Design the gear on the motor's shaft in a small two-gear pump that feeds ice cream mix. It should move 18 ml/s at 300 rpm against 1.5 bar. The second gear turns at the same speed, and its teeth will be cut to suit yours.

The stainless body has two pockets, 30.2 mm in diameter and 14.1 mm deep, with 27 mm between centres. The motor's shaft is 8 mm with one flat, 7 mm across, along the whole pocket. It gives 1 N m, with peaks of 1.5 N m.

The gear runs wet in mix at a few degrees above zero and is taken out by hand for washing, so it must slide on and off the shaft. Nothing but the mix lubricates it. 120 a year.

Equal gears on 27 mm centres have a 27 mm pitch circle. Module 1.5 with 18 teeth gives exactly that and stays above the 17 teeth where undercutting begins at 20°. The tips come to 30 mm, 0.1 mm clear of the pocket.

At 14 mm wide a turn moves about 2π x 1.5² x 18 x 14 = 3.6 ml, so 300 rpm gives the 18 ml/s. The width leaves 0.1 mm of end play.

Acetal runs against stainless with only mix as a lubricant, and takes up little water. At 1 N m a tooth carries 74 N, about 12 MPa at its root. Each tooth is 0.15 mm thin, so the pair doesn't bind.

The blank is turned, the bore broached and the teeth hobbed. The D bore is 8.06 mm and 7.05 mm across, loose enough to pull off by hand. Its flat sees about 30 MPa at rated torque, the gear's highest stress.

The model, in CadQuery:

```python
"""Pump gear."""

from math import acos, cos, degrees, pi, radians, sin, sqrt, tan
import cadquery as cq


def polar(radius, angle):
    return (radius * cos(radians(angle)), radius * sin(radians(angle)))


PUMP_MODULE = 1.5
PUMP_TEETH = 18
PUMP_GEAR_T = 14
GEAR_BORE = (8.06, 7.05)


def d_section(d, across):
    """A round with one flat, toward +x."""
    flat = across - d / 2
    y = sqrt((d / 2) ** 2 - flat**2)
    return (
        cq.Workplane("XY")
        .moveTo(flat, -y)
        .lineTo(flat, y)
        .threePointArc((-d / 2, 0), (flat, -y))
        .close()
    )


BACKLASH = 0.15


def gear_section(module, teeth):
    """Involute teeth of 20 degrees, one of them on +x."""
    pitch = module * teeth / 2
    base, tip, root = pitch * cos(radians(20)), pitch + module, pitch - 1.25 * module

    def half(radius):
        slope = acos(base / max(radius, base))
        return degrees((pi * module - 2 * BACKLASH) / (4 * pitch) + tan(radians(20)) - radians(20) - tan(slope) + slope)

    low = max(root, base)
    middle = (low + tip) / 2
    section = cq.Workplane("XY").moveTo(*polar(root, -half(root)))
    for k in range(teeth):
        a = 360 * k / teeth
        if low > root:
            section = section.lineTo(*polar(low, a - half(low)))
        section = (
            section.threePointArc(polar(middle, a - half(middle)), polar(tip, a - half(tip)))
            .threePointArc(polar(tip, a), polar(tip, a + half(tip)))
            .threePointArc(polar(middle, a + half(middle)), polar(low, a + half(low)))
        )
        if low > root:
            section = section.lineTo(*polar(root, a + half(root)))
        section = section.threePointArc(
            polar(root, a + 180 / teeth), polar(root, a + 360 / teeth - half(root))
        )
    return section.close()


bore = d_section(*GEAR_BORE).extrude(PUMP_GEAR_T)
result = gear_section(PUMP_MODULE, PUMP_TEETH).extrude(PUMP_GEAR_T).cut(bore)
```
